On the side of a robot's wrist a reducer stands open, and this part closes it against dust and splashes and keeps its grease in. From the reducer's 244 mm flange face, a 190 mm pilot stands 15 mm proud, and a 55 mm input shaft turns at its centre, reaching 21 mm. Sixteen M10 cap screws on a 226 mm circle fasten the reducer's case to the housing with a peak torque of 3.5 kN m, and they pass through this part too. Grease must be let in or out from outside through an M8 × 1 plug. Yearly need: 300.

The case screws clamp this cover along with the reducer, so its flange is part of a highly loaded joint. C45 steel, 7 mm thick, keeps their preload better than a soft cover would. A gasket would settle too, so the flange goes on bare, with liquid sealant between it and the reducer, inside the ring of screws, to keep the grease in. Everything but the holes is round, so it is turned.

The flange is 244 mm across, like the reducer's. Inside, a 190 mm bore centres the cover on the pilot. The body is 198 mm outside, which leaves a 4 mm wall and room for the screw heads.

The inner face lies 20 mm up, 5 mm clear of the reducer. Only the shaft reaches further, so a 70 mm recess goes to 23 mm and gives it 2 mm. That keeps the whole cover 26 mm high, with 3 mm left at the centre.

The plug's thread sits 55 mm off centre, where the end is 6 mm thick; it is closed with sealant too. The outside is painted, except the flange's face under the screw heads: paint there would creep and cost preload. That face is masked, and touched up once the screws are tight.

CAD program (CadQuery, mm):

```python
"""Tilt cover."""

import cadquery as cq

CLEAR = {3: 3.4, 4: 4.5, 5: 5.5, 6: 6.6, 8: 9, 10: 11, 12: 13.5, 16: 17.5}
LEAD = 0.5  # lead-in chamfer of seats, spigots and shaft ends
SEAT = 0.07  # the bore that sits on a bought unit is so much over its nominal size
SMALL_PLUG_D = 8
WRIST_UNIT_PILOT = 190
CASE_BOLT_RADIUS, CASE_BOLT_COUNT, CASE_BOLT_START = 113, 16, 11.25
TILT_D = 244
FLANGE = 7
BODY_D, HEIGHT = 198, 26
BORE_D, BORE_DEPTH = WRIST_UNIT_PILOT + SEAT, 20
RECESS_D, RECESS_TOP = 70, 23
PORT_RADIUS = 55

# (radius, z) along turned steps, with a lead-in on every edge that stands out
profile = [
    (TILT_D / 2 - LEAD, 0),
    (TILT_D / 2, LEAD),
    (TILT_D / 2, FLANGE - LEAD),
    (TILT_D / 2 - LEAD, FLANGE),
    (BODY_D / 2, FLANGE),
    (BODY_D / 2, HEIGHT - LEAD),
    (BODY_D / 2 - LEAD, HEIGHT),
    (0, HEIGHT),
    (0, RECESS_TOP),
    (RECESS_D / 2, RECESS_TOP),
    (RECESS_D / 2, BORE_DEPTH + LEAD),
    (RECESS_D / 2 + LEAD, BORE_DEPTH),
    (BORE_D / 2, BORE_DEPTH),
    (BORE_D / 2, LEAD),
    (BORE_D / 2 + LEAD, 0),
]

result = (
    cq.Workplane("XZ")
    .polyline(profile)
    .close()
    .revolve(360, (0, 0, 0), (0, 1, 0))
    # case bolts
    .copyWorkplane(cq.Workplane("XY", origin=(0, 0, HEIGHT)))
    .polarArray(CASE_BOLT_RADIUS, CASE_BOLT_START, 360, CASE_BOLT_COUNT)
    .hole(CLEAR[10])
    # plug port
    .copyWorkplane(cq.Workplane("XY", origin=(0, 0, HEIGHT)))
    .pushPoints([(PORT_RADIUS, 0)])
    .hole(SMALL_PLUG_D)
)
```
